A slot sensor tells a wafer handler's control that its air lift is down. The lift's vane runs behind the base plate, so the sensor needs a support that reaches out there.

Datum: the front one of two M3 threads in the base's top face; x to the right, y to the rear, z up.

- Base: second thread at y 9; rear edge at y 15.
- Sensor: seat facing right at x 5, slot centre at y 29, z 7. Two M2 screws, 5 mm long, through its 3 mm flange at y 19.7 and 14.4, z 7. With its socket it covers y 6 to 35.5 and z 1 to 13.
- Vane: 1.5 mm thick, moving vertically through the 5 mm slot at up to 100 mm/s, without contact.
- Room: a tower stands at x −5.5, from y 4 to 19; cams sweep up to y −7.5.
- Load: the sensor's few grams and its lead.
- Quantity: 60 a year, for clean air at 20 to 25 °C.

Foot and sensor seat must be square to each other, and the sensor hangs beyond the base's edge. A plain bar does both without a bend: 10 × 44 × 16 mm, milled from 6061 plate and anodised against wear and dust.

It starts 5 mm in front of the first screw and ends at y 39, so it backs the whole sensor. That puts 24 mm of it beyond the base. The 10 mm width leaves 0.5 mm to the tower, and 1.75 mm of wall on each side of the 6.5 mm counterbores. These are 3.2 mm deep and sink the M3 heads.

The sensor's two M2 threads are cut straight into the right side, so there are no nuts to hold behind it.

The foot's holes are round, 3.4 mm. They let the block shift by 0.2 mm, and turn by 0.4 mm over the 9 mm between its screws. At the tips of the sensor's prongs, 21 mm to the right of the screws, the turn makes 21 × 0.4 / 9 = 0.9 mm, while the vane has (5 − 1.5) / 2 = 1.75 mm on each side. Turned to the left, the block would move 14.5 × 0.4 / 9 = 0.6 mm at the tower's rear edge and use up the gap there, so it is held square to the base's edge while its screws are tightened. Slots for setting would add nothing.

The part in FreeCAD (millimetres):

```python
"""Sensor block, in the whole machine's coordinates: the brief's datum is at (-108, 97, 0), and the axes point the same ways."""

import FreeCAD as App
import Part
from FreeCAD import Vector

UP, DOWN, LEFT = Vector(0, 0, 1), Vector(0, 0, -1), Vector(-1, 0, 0)

PITCH = {2: 0.4, 2.5: 0.45, 3: 0.5, 4: 0.7, 5: 0.8, 6: 1}
CLEARANCE = {2: 2.4, 2.5: 2.9, 3: 3.4, 4: 4.5, 5: 5.5, 6: 6.6}
COUNTERBORE = {2.5: 5, 3: 6.5, 4: 8, 5: 9.5, 6: 11}
LIFT_FLAG_Y = 126
SENSOR_BLOCK = ((-113, -103), (92, 136), (0, 16))
SENSOR_BLOCK_SCREWS = [Vector(-108, y, SENSOR_BLOCK[2][1] - 3.2) for y in (97, 106)]
SENSOR_SCREWS = [Vector(SENSOR_BLOCK[0][1] + 3, LIFT_FLAG_Y - y, 7) for y in (9.3, 14.6)]


def block(xs, ys, zs):
    return Part.makeBox(xs[1] - xs[0], ys[1] - ys[0], zs[1] - zs[0], Vector(xs[0], ys[0], zs[0]))


def drill(shape, starts, way, d, depth):
    for start in starts:
        shape = shape.cut(Part.makeCylinder(d / 2, depth, start, way))
    return shape


def clear(shape, seats, way, d, length, sunk):
    """Clearance holes, with their counterbores."""
    shape = drill(shape, seats, way, CLEARANCE[d], length)
    return drill(shape, seats, -way, COUNTERBORE[d], sunk)


def tap(shape, seats, way, d, length):
    """Tapped holes: the thread runs 1.5 pitches past the screw's tip, and the drill 3 more."""
    shape = drill(shape, seats, way, d, length + 1.5 * PITCH[d])
    return drill(shape, seats, way, d - PITCH[d], length + 4.5 * PITCH[d])


p = block(*SENSOR_BLOCK)
p = clear(p, SENSOR_BLOCK_SCREWS, DOWN, 3, 20, 3.2)
p = tap(p, SENSOR_SCREWS, LEFT, 2, 5)

result = p.removeSplitter()
Part.show(result)
```
